A rotary vane drive has its chamber split between two housing halves. This is the front half, 1,500 a year.

Datum: the shaft axis and this half's rear rim.
- The other half has a Ø123.9 register, 2.7 mm long. It enters by 2.5 mm, so the rims stay 0.2 mm apart, and butts on its flat end, which carries a Ø103 O-ring.
- The chamber is Ø98 with R3 corners and ends at 17.5 mm. Soft lips sweep it, and must not leak at the seam.
- A soft rim of Ø41 to Ø42 runs on the end wall. The shaft there is up to Ø35.
- A fixed partition puts a round-ended tongue, 16 radially by 6, into the end wall at the top, 36.5 from the axis and 2.5 deep. It pushes sideways with 435 N.
- A 35 x 47 x 7 bearing sits with its front face at 27 mm and must float 0.4 mm each way.
- A flange bolts flat against the front at 23 mm, with a Ø56 recess, 4.4 deep.
- Six M6 screws pass through on radius 57.5; Ø4 dowels at 150° clock both joints.
- Air to 8 bar. The piston's blow, 3.7 kN at most, pulls the other half rearward, off this one.

Chamber, register and bearing seat must share one axis, which suits turning from 6061-T6 bar in two chuckings. Slot and holes are then milled and drilled.

The halves butt on one flat face only, from the chamber out to the register, so the screws close the seam where the lips cross it. The chamber's mouth has a chamfer just 0.1 deep and 0.6 long, shallow enough for a lip to follow.

The end wall is 5.5 mm thick and backed by the flange in to Ø56. From there to Ø47 it stands free, but the boss makes it 9.5 mm thick. Inside Ø47 the bearing seat leaves a bare lip of 2.1 mm, which 8 bar bends with only some 3 MPa. At 8 bar it sees about 0.8 × 6,158 = 4.9 kN, or 820 N a screw. With the piston's blow it is (4.9 + 3.7) / 6 = 1.4 kN a screw, far below the 9 kN or so to which an M6 of class 8.8 is tightened. The tongue's slot is 16.15 x 6.15 and 3 deep, which leaves 2.5 mm of floor.

A Ø55.95 boss, 4 long, centres the flange and gives the bearing its depth. The seat is 7.4 long, and the flange's deeper recess gives the float the other way. The Ø37 shaft hole clears the shaft and stays inside the soft rim's track.

The model, in CadQuery:

```python
"""Front housing."""

from math import cos, radians, sin, tan
import cadquery as cq

SLIP = 0.05  # play of a pilot, taken off the male side
M6_HOLE = 6.6  # clearance hole of a cap screw
DRILL_POINT, MOUTH = 140, 0.3  # point angle, and the chamfer of a hole's mouth
DOWEL_D = 4
DOWEL_SLIP = 4.1
DOWEL_HOLE = 6
FRONT_BEARING_D, FRONT_BEARING_WIDTH = 47, 7
FLOAT = 0.4
DRUM_D = 130
FRONT_L = 23
CHAMBER_D = 98
CHAMBER_CORNER = 3
CHAMBER_LEAD = (0.1, 0.6)  # so shallow that the lips follow it; their own round corners lead them in
REGISTER_D = 124
REGISTER_L = 2.5
WEB_HOLE_D, BOSS_D, BOSS_L = 37, 56, 4
FRONT_FLOOR = 17.5
FRONT_SEAT = FRONT_L + BOSS_L - FRONT_BEARING_WIDTH
HOUSING_SCREW_R = 57.5
HOUSING_SCREW_ANGLES = range(0, 360, 60)
HOUSING_DOWEL_ANGLE = 150
TONGUE_R, TONGUE_L, TONGUE_W, TONGUE_H, TONGUE_PLAY = 36.5, 16, 6, 2.5, 0.15


def polar(r, angle):
    """A place on a bolt circle; the angle counts from the top."""
    return r * sin(radians(angle)), r * cos(radians(angle))


def point(d):
    """Length of a drill's point."""
    return d / 2 / tan(radians(DRILL_POINT / 2))


def drilled(d, depth, mouth):
    """A blind hole from z = 0 downward."""
    return (
        cq.Workplane("XZ")
        .polyline([
            (0, 1),
            (d / 2 + mouth, 1),
            (d / 2 + mouth, 0),
            (d / 2, -mouth),
            (d / 2, -depth),
            (0, -depth - point(d)),
        ])
        .close()
        .revolve(360, (0, 0), (0, 1))
    )


HOUSING_SCREWS = [polar(HOUSING_SCREW_R, a) for a in HOUSING_SCREW_ANGLES]
HOUSING_DOWEL = polar(HOUSING_SCREW_R, HOUSING_DOWEL_ANGLE)

drum = cq.Workplane("XY").circle(DRUM_D / 2).extrude(FRONT_L).edges("%CIRCLE").chamfer(0.3)
boss = (
    cq.Workplane("XY", origin=(0, 0, FRONT_L))
    .circle((BOSS_D - SLIP) / 2)
    .extrude(BOSS_L)
    .faces(">Z")
    .edges()
    .chamfer(0.5)
)

# What the bore takes away: register, chamber, web hole and bearing seat
room = (
    cq.Workplane("XZ")
    .moveTo(0, 0)
    .lineTo(REGISTER_D / 2 + 0.5, 0)
    .lineTo(REGISTER_D / 2, 0.5)
    .lineTo(REGISTER_D / 2, REGISTER_L)
    .lineTo(CHAMBER_D / 2 + CHAMBER_LEAD[0], REGISTER_L)
    .lineTo(CHAMBER_D / 2, REGISTER_L + CHAMBER_LEAD[1])
    .lineTo(CHAMBER_D / 2, FRONT_FLOOR - CHAMBER_CORNER)
    .tangentArcPoint((CHAMBER_D / 2 - CHAMBER_CORNER, FRONT_FLOOR), relative=False)
    .lineTo(WEB_HOLE_D / 2 + 0.3, FRONT_FLOOR)
    .lineTo(WEB_HOLE_D / 2, FRONT_FLOOR + 0.3)
    .lineTo(WEB_HOLE_D / 2, FRONT_SEAT - FLOAT)
    .lineTo(FRONT_BEARING_D / 2, FRONT_SEAT - FLOAT)
    .lineTo(FRONT_BEARING_D / 2, FRONT_L + BOSS_L - 0.5)
    .lineTo(FRONT_BEARING_D / 2 + 0.5, FRONT_L + BOSS_L)
    .lineTo(0, FRONT_L + BOSS_L)
    .close()
    .revolve(360, (0, 0), (0, 1))
)

rear_dowel = (
    drilled(DOWEL_SLIP, DOWEL_HOLE, MOUTH)
    .rotate((0, 0, 0), (1, 0, 0), 180)
    .translate((*HOUSING_DOWEL, REGISTER_L))
)
front_dowel = drilled(DOWEL_D, DOWEL_HOLE, MOUTH).translate((*HOUSING_DOWEL, FRONT_L))
tongue_slot = (
    cq.Workplane("XY", origin=(0, TONGUE_R, FRONT_FLOOR))
    .slot2D(TONGUE_L + TONGUE_PLAY, TONGUE_W + TONGUE_PLAY, 90)
    .extrude(TONGUE_H + 0.5)
)

housing = (
    drum.union(boss)
    .cut(room)
    .copyWorkplane(cq.Workplane("XY", origin=(0, 0, FRONT_L)))
    .pushPoints(HOUSING_SCREWS)
    .hole(M6_HOLE)
    .cut(rear_dowel)
    .cut(front_dowel)
    .cut(tongue_slot)
)

result = housing
```
